Datum: the seat tube's axis, level with the clamp bolt; x rearward, y outward, z up (mm).

- Job: rear half of a front derailleur's tube clamp, carrying the linkage and its two stop screws.
- Tube: 28.6 diameter.
- Front clamp half: lug face at x = −1; M5 bolt along x at y = −22, its tip at x = 8.8. It hinges on a vertical 3.92 pin at (−0.8, 19.5), in a fork 6.6 wide with its floor at x = −5.8.
- Outer link: turns on a 3.96 pin along x at y 33, z 12.2; its cheeks face each other at x = 2.4 and 17.2.
- Inner link: 3 thick, centred on x = 12.5, on a 3 mm grooved pin at y 21.5, z 6.7. It is 21.5 long and swings from 8° to 38° outward.
- Stops: upright M4 screws at x 12.5, y 17 and 28, tips near z = 12, each braked by a 3 × 2 nylon plug.
- Loads: 5 kN in the bolt; 760 N up the outer screw.
- Rain and salt; 50,000 a year.

One piece must hold a tube, a hinge, two link pivots and three threads in their right places. I forge it in 6061-T6 with 3° draft and machine only the working faces; the volume pays for the dies.

The lug is nearly 9 mm thick at the bolt, for over 8 mm of M5 thread. Its milled tip is about 2.5 mm wide at x = −0.4, so it stands 0.6 mm off the other lug and meets it as the bolt tightens. Behind the tip the face falls away by 5°, which leaves the bolt room to draw the band tight.

The hinge tongue is 6.4 mm thick, 0.2 mm less than its fork, with 2.6 mm of metal round the hole at its tip. The inner link hangs in a 3.4 mm slot, cut with an 18 mm radius. A tower carries the link pin in a 3.95 mm seat, so the 3.96 mm pin presses in; the slot parts this seat into lands of 8.2 and 2.8 mm. Cross holes from the front take the nylon plugs.

CAD program (FreeCAD, mm):

```python
"""Body."""

import FreeCAD as App
import Part
from FreeCAD import Vector
from math import copysign, hypot, radians, tan


X, Y, Z = Vector(1, 0, 0), Vector(0, 1, 0), Vector(0, 0, 1)

TUBE_D, RING_R = 28.6, 17  # seat for a standard 1 1/8 inch seat tube
DRAFT, EDGE_R = 3, 0.9  # of the forgings
BODY_FACE = -0.4
LUG_RELIEF, FULCRUM_W = 5, 3.7  # degrees; how far in from the rear face's outline the milled tip ends (draft and edge radius shorten it)
BOLT_Y = -22
HINGE = (-0.8, 19.5)
HINGE_D = 4
TONGUE_H = 6.4
M4, M5 = 4, 5
OUTER_TOP, INNER_TOP = (33, 12.2), (21.5, 6.7)  # how far out the pivots lie
PIN_SEAT = 3.95
DOWEL_D = 3
END_PLAY = 0.2
BODY_PROFILE = [(BOLT_Y - 6.7, -6.7, 6.6), (26.5, -6.7, 3), (26.5, 6.9, 2), (38.3, 6.9, 5.2), (38.3, 13.8, 5.2), (31.5, 26.4, 3),
                (16, 26.4, 6), (-10, 13.2, 20), (-19, 6.7, 6), (BOLT_Y - 6.7, 6.7, 6.6)]  # y, z at the rear face
FLANK = [(3, -31.5, 0), (RING_R, -7.5, 10), (RING_R, 55, 0), (45, 55, 0), (45, -31.5, 0)]  # x, y of the room behind the body
FRONT = [(-2, -8, 0), (6.4, -8, 0), (6.4, 5, 40), (8.6, 28, 0), (-2, 28, 0)]  # x, z of the room in front of its tower
RECESS, RECESS_DEPTH = [(-16, -2.4, 4), (9, -2.4, 2), (9, 17.5, 2), (-16, 5, 4)], 1  # y, z
TONGUE = [(8, 11, 0), (8, 24.7, 0), (-5.4, 24, 4.6), (-5.4, 14.9, 4.6), (2, 14.5, 6)]  # x, y of the hinge's tongue, which lets the tube pass
TONGUE_ROOT, TONGUE_FORGED_H = 6, 9.2  # its faces are milled up to this x
BOSS_X, BOSS_FORGED_X, BOSS_D = 2.6, 2, 8.8  # carries the link pin, and is faced to fit the link
LINK_X, LINK_T = 12.5, 3  # middle and thickness of the inner link
SLOT_W, SLOT_R, SLOT_AT = LINK_T + 2 * END_PLAY, 18, (31.4, 2.8)  # the slot's round floor, whose lip is the link's last stop inward
SCREW_YS, TAPPED_TO = (17, 28), 8.5  # low and high limit screw
PLUGS = list(zip(SCREW_YS, (22, 23.3)))  # each screw squeezes a nylon plug against the floor of a cross hole
PLUG_SEAT = 2.9
PLUG_FLOOR = 15.9
FULCRUM_Y = BODY_PROFILE[0][0] + FULCRUM_W


def rounded(origin, u_dir, v_dir, corners, shift=0):
    """The outline round the corners (u, v, radius), moved to the left of its run by shift."""
    def place(point):
        return origin + u_dir * point.x + v_dir * point.y

    points = [Vector(u, v, 0) for u, v, _ in corners]
    arcs = []
    for i, (_, _, radius) in enumerate(corners):
        a = (points[i] - points[i - 1]).normalize()
        b = (points[(i + 1) % len(points)] - points[i]).normalize()
        turn, spread = a.cross(b).z, 1 + a.dot(b)
        corner = points[i] + Vector(-a.y - b.y, a.x + b.x, 0) * (shift / spread)
        if radius:
            radius -= copysign(shift, turn)
        reach = radius * abs(turn) / spread
        middle = corner + (b - a).normalize() * (hypot(radius, reach) - radius)
        arcs.append((radius, place(corner - a * reach), place(middle), place(corner + b * reach)))

    edges = []
    last = arcs[0][3]
    for radius, start, middle, end in arcs[1:] + arcs[:1]:
        edges.append(Part.LineSegment(last, start).toShape())
        if radius:
            edges.append(Part.Arc(start, middle, end).toShape())
        last = end
    return Part.Wire(edges)


def rim_of(faces):
    """The edges round a patch of faces."""
    edges = [edge for face in faces for edge in face.Edges]
    return [edge for edge in edges if sum(edge.isSame(other) for other in edges) == 1]


def normal_of(face):
    """The outward normal at the middle of a face."""
    u0, u1, v0, v1 = face.ParameterRange
    return face.normalAt((u0 + u1) / 2, (v0 + v1) / 2)


def foremost(shape):
    """The face that lies furthest forward."""
    return min(shape.Faces, key=lambda f: f.CenterOfMass.x)


def drafted(corners, x, depth, angle=DRAFT):
    """The outline (y, z, radius) at x, carried forward by depth with the die's draft."""
    rear = rounded(Vector(x, 0, 0), Y, Z, corners)
    front = rounded(Vector(x - depth, 0, 0), Y, Z, corners, depth * tan(radians(angle)))
    return Part.makeLoft([rear, front], True, True)


def body_recess():
    """The shallow panel that wraps round the flank and the rear face."""
    flank = Part.Face(rounded(Vector(0, 0, -30), X, Y, FLANK, RECESS_DEPTH)).extrude(Vector(0, 0, 60))
    return drafted(RECESS, RING_R + 1, 10, DRAFT + 2).common(flank)


def forged_body():
    """The rear half of the clamp, rising to a tower that carries the upper pivots and the limit screws."""
    root_x, root_z = TONGUE[0][0] + 1, TONGUE_FORGED_H / 2
    tip_x, tip_z = root_x - 15, root_z - 15 * tan(radians(DRAFT))
    wedge = Part.Face(Part.makePolygon([
        Vector(root_x, -30, -root_z),
        Vector(root_x, -30, root_z),
        Vector(tip_x, -30, tip_z),
        Vector(tip_x, -30, -tip_z),
        Vector(root_x, -30, -root_z),
    ])).extrude(Vector(0, 60, 0))
    tongue = Part.Face(rounded(Vector(0, 0, -6), X, Y, TONGUE)).extrude(Vector(0, 0, 12)).common(wedge)
    # the edges of the upper and lower face, except at the root
    tongue = tongue.makeFillet(EDGE_R, [
        e for e in tongue.Edges
        if e.BoundBox.ZMin * e.BoundBox.ZMax > 0 and e.BoundBox.XMin < TONGUE[0][0] - 0.1
    ])

    relief = Part.makeBox(20, 160, 80, Vector(BODY_FACE - 20, FULCRUM_Y - 80, -40))
    relief = relief.rotated(Vector(BODY_FACE, FULCRUM_Y, 0), Z, -LUG_RELIEF)
    body = drafted(BODY_PROFILE, RING_R + 1, RING_R + 2 - BODY_FACE).cut(relief)
    body = body.makeFillet(EDGE_R, foremost(body).Edges)
    body = body.cut(Part.Face(rounded(Vector(0, 0, -30), X, Y, FLANK)).extrude(Vector(0, 0, 60)))
    rear = [f for f in body.Faces if normal_of(f).x > 0.5]
    body = body.makeFillet(EDGE_R, rim_of(rear))

    body = body.cut(Part.Face(rounded(Vector(0, 0, 0), X, Z, FRONT)).extrude(Vector(0, 40, 0)))
    front = [f for f in body.Faces if normal_of(f).x < -0.9 and f.CenterOfMass.x > 1]
    body = body.makeFillet(EDGE_R, [e for e in rim_of(front) if e.CenterOfMass.y > 1])

    # the link pin's boss
    boss_l = FRONT[3][0] - BOSS_FORGED_X
    boss = Part.makeCone(
        BOSS_D / 2,
        BOSS_D / 2 - boss_l * tan(radians(DRAFT)),
        boss_l,
        Vector(FRONT[3][0], *OUTER_TOP),
        Vector(-1, 0, 0),
    )
    boss = boss.makeFillet(EDGE_R, foremost(boss).Edges)

    return body.fuse(boss).fuse(tongue).cut(body_recess())


body = forged_body().cut(Part.makeCylinder(TUBE_D / 2, 60, Vector(0, 0, 30), Vector(0, 0, -1)))

# the tongue's faces
for side in (1, -1):
    middle_z = side * (TONGUE_H / 2 + 1)
    body = body.cut(Part.makeBox(12, 13, 2, Vector(TONGUE_ROOT - 12, HINGE[1] - 13 / 2, middle_z - 1)))

# the lug's tip
body = body.cut(Part.makeBox(2, 2 * FULCRUM_W, 14, Vector(BODY_FACE - 2, FULCRUM_Y - FULCRUM_W, -7)))

body = body.cut(Part.makeCylinder(HINGE_D / 2, 10, Vector(*HINGE, -5)))
body = body.cut(Part.makeCylinder(SLOT_R, SLOT_W, Vector(LINK_X + SLOT_W / 2, *SLOT_AT), Vector(-1, 0, 0)))
body = body.cut(Part.makeCylinder(BOSS_D / 2, 2, Vector(BOSS_X, *OUTER_TOP), Vector(-1, 0, 0)))

for at, diameter in ((OUTER_TOP, PIN_SEAT), (INNER_TOP, DOWEL_D), ((BOLT_Y, 0), M5)):
    body = body.cut(Part.makeCylinder(diameter / 2, 40, Vector(-20, *at), X))

for y in SCREW_YS:
    body = body.cut(Part.makeCylinder(M4 / 2, 20, Vector(LINK_X, y, TAPPED_TO)))
for at in PLUGS:
    body = body.cut(Part.makeCylinder(PLUG_SEAT / 2, 10, Vector(PLUG_FLOOR, *at), Vector(-1, 0, 0)))

result = body.removeSplitter()
Part.show(result)
```
